- Two of these hold a pair of radars on a drone's rear cross tube, one from above and one from below. The same piece has to serve both places.
- Datum: the tube's axis at its middle. The tube is aluminium, 25.4 mm across with a 2 mm wall, and has an upright 9 mm hole right through at the datum.
- Upper radar: 420 g, foot 112 × 54 mm, with M4 threads 8 mm deep at ±50 mm along the tube and ±21.5 across.
- Lower radar: 160 g, foot 120 × 68 × 10 mm, with clear holes at the same places.
- The radars must not turn round the tube or slide along it, under rotor vibration.
- Outdoors, -20 to 40 °C.
- Needed: 4,000 a year.

A clamp of two equal halves lets four long M4 screws do everything: they pass the lower radar and both halves and end in the upper radar's threads. Each half stops 0.3 mm short of the tube's middle, so the screws squeeze the tube before the halves meet.

Friction alone could creep under vibration. A hollow peg of 8.9 mm therefore enters the tube's 9 mm hole and stops both turning and sliding. It reaches just through the tube's wall.

The half is an open box in glass-filled nylon, about 117 × 59 mm, with 2.5 mm walls. Only its two end walls are notched for the tube, so it bears at two places 114 mm apart. Hollow corner posts carry the screws' force. The flat top, 17 mm above the axis, seats the radar's foot. All cores draw along one line, with 0.5 to 1° of draft, and 2.4° in the peg's bore.

Without a drain in the lower half, rain that enters between the halves stands at least 1.8 mm deep under the tube, about 10 ml, and can freeze there and crack the nylon. Each long wall therefore has a slot at its middle, 6 mm wide, cut 6 mm deep from the flat top and 4 mm in from the outside. It opens sideways above the lower radar's foot, and draws with the other cores. In the upper half these slots reach 2 mm out from under the radar's foot and let some rain in, which leaves through the lower half's slots. Closed corner posts are cups too, and in the lower half hold water 14 mm deep round their screws. Each post therefore has a slot 3 mm wide through its wall that faces the half's other end, from the open edge down to the floor, so that it empties into the box. This slot draws the same way.

CAD program (OpenSCAD, mm):

```openscad
// Radar saddle.

$fn = 96;
eps = 0.01;

SIDES = [1, -1];

WALL = 2.5;
SADDLE_GAP = 0.3;  // each half of a clamp stops short of the middle, so that its screws squeeze the tube
LEG_D = 25.4;
RADAR_PEG = 9;

RADAR_SADDLE = [116, 58, 17];
RADAR_SCREWS = [for (sx = SIDES, sy = SIDES) [sx * 50, sy * 21.5]];

function arc(centre, radius, from, to, steps = 24) =
    [for (i = [0:steps])
        let (a = from + (to - from) * i / steps)
        centre + radius * [cos(a), sin(a)]];

function mirrored(points, sx, sy) =
    [for (i = [len(points) - 1:-1:0]) [sx * points[i][0], sy * points[i][1]]];

// The whole outline from its quarter at +x, +y.
function all_round(quarter) =
    let (half = concat(mirrored(quarter, 1, -1), quarter))
    concat(half, mirrored(half, -1, 1));

// A rectangle of half sizes x and y, less its corners beyond u and v, its corners rounded, all moved in by inset.
function notched(x, y, u, v, radius, inset) = all_round(concat(
    arc([x - radius, v - radius], radius - inset, 0, 90),
    arc([u + radius, v + radius], radius + inset, 270, 180),
    arc([u - radius, y - radius], radius - inset, 0, 90)
));

// A notched pocket that narrows upwards by the draft, open at z = 0.
module notched_pocket(x, y, u, v, radius, height, draft) {
    low = notched(x, y, u, v, radius, -eps * tan(draft));
    high = notched(x, y, u, v, radius, height * tan(draft));
    n = len(low);
    polyhedron(
        points = concat(
            [for (p = low) [p[0], p[1], -eps]],
            [for (p = high) [p[0], p[1], height]]
        ),
        faces = concat(
            [[for (i = [0:n - 1]) i]],
            [[for (i = [n - 1:-1:0]) n + i]],
            [for (i = [0:n - 1]) [i, n + i, n + (i + 1) % n]],
            [for (i = [0:n - 1]) [i, n + (i + 1) % n, (i + 1) % n]]
        )
    );
}

// A block with rounded corners that narrows upwards by the draft.
module rounded_block(x, y, radius, height, draft) {
    hull()
        for (sx = SIDES, sy = SIDES)
            translate([sx * (x - radius), sy * (y - radius), 0])
                cylinder(h = height, r1 = radius, r2 = radius - height * tan(draft));
}

// A rectangular slot that narrows upwards by the draft, open at z = 0.
module slot(length, width, height, draft) {
    low = [length, width] + 2 * eps * tan(draft) * [1, 1];
    high = [length, width] - 2 * height * tan(draft) * [1, 1];
    translate([0, 0, -eps])
        linear_extrude(height = height + eps, scale = [high[0] / low[0], high[1] / low[1]])
            square(low, center = true);
}

module boss(d, height, draft = 0) {
    cylinder(h = height, r1 = d / 2, r2 = d / 2 - height * tan(draft));
}

// A round hole, open at z = 0.
module core(d, depth, draft = 0) {
    translate([0, 0, -eps])
        boss(d + 2 * eps * tan(draft), depth + eps, draft);
}

function sleeve_foot(tube, window) = sqrt(pow(tube / 2 - 2, 2) - pow(window / 2, 2));

// Half of a clamp round a tube: a flat top on four walls, the end ones notched, a hollow post for each screw,
// and a hollow peg that enters the tube's upright hole. Slots drain the posts and the box.
module saddle(length, width, height, tube, screws, window) {
    x = length / 2;
    y = width / 2;
    gap = SADDLE_GAP;
    inside = height - WALL - gap;
    reach = height - sleeve_foot(tube, window);

    difference() {
        union() {
            difference() {
                translate([0, 0, gap])
                    rounded_block(x + 0.5, y + 0.5, 7, height - gap, 1);
                translate([0, 0, gap])
                    notched_pocket(x + 0.5 - WALL, y + 0.5 - WALL,
                        screws[0][0] - 5.2, screws[0][1] - 5.2, 3, inside, 1);
                for (p = screws) {
                    translate([p[0], p[1], height])
                        mirror([0, 0, 1])
                            core(5.6, WALL + eps, 0.5);
                    translate([p[0] + 1.2 * sign(p[0]), p[1] + sign(p[1]), gap])
                        core(9, inside, 0.5);
                }
                translate([-x - 1, 0, 0])
                    rotate([0, 90, 0])
                        cylinder(h = length + 2, d = tube);
            }
            translate([0, 0, height - 1])
                mirror([0, 0, 1])
                    boss(window - 0.1, reach - 1, 0.6);
        }

        // the peg's bore
        translate([0, 0, height + eps])
            mirror([0, 0, 1])
                cylinder(h = reach + 2 * eps, r1 = window / 2 - 1.5, r2 = window / 2 - 1.8);

        // each post drains into the box
        for (p = screws)
            translate([p[0] - 3.25 * sign(p[0]), p[1], gap])
                slot(6.5, 3, inside, 0.5);

        // the box drains through its long walls, at the floor
        for (s = SIDES)
            translate([0, s * (y - 1.4), height])
                mirror([0, 0, 1])
                    slot(6, 4.8, 6, 1);
    }
}

saddle(RADAR_SADDLE[0], RADAR_SADDLE[1], RADAR_SADDLE[2], LEG_D, RADAR_SCREWS, RADAR_PEG);
```
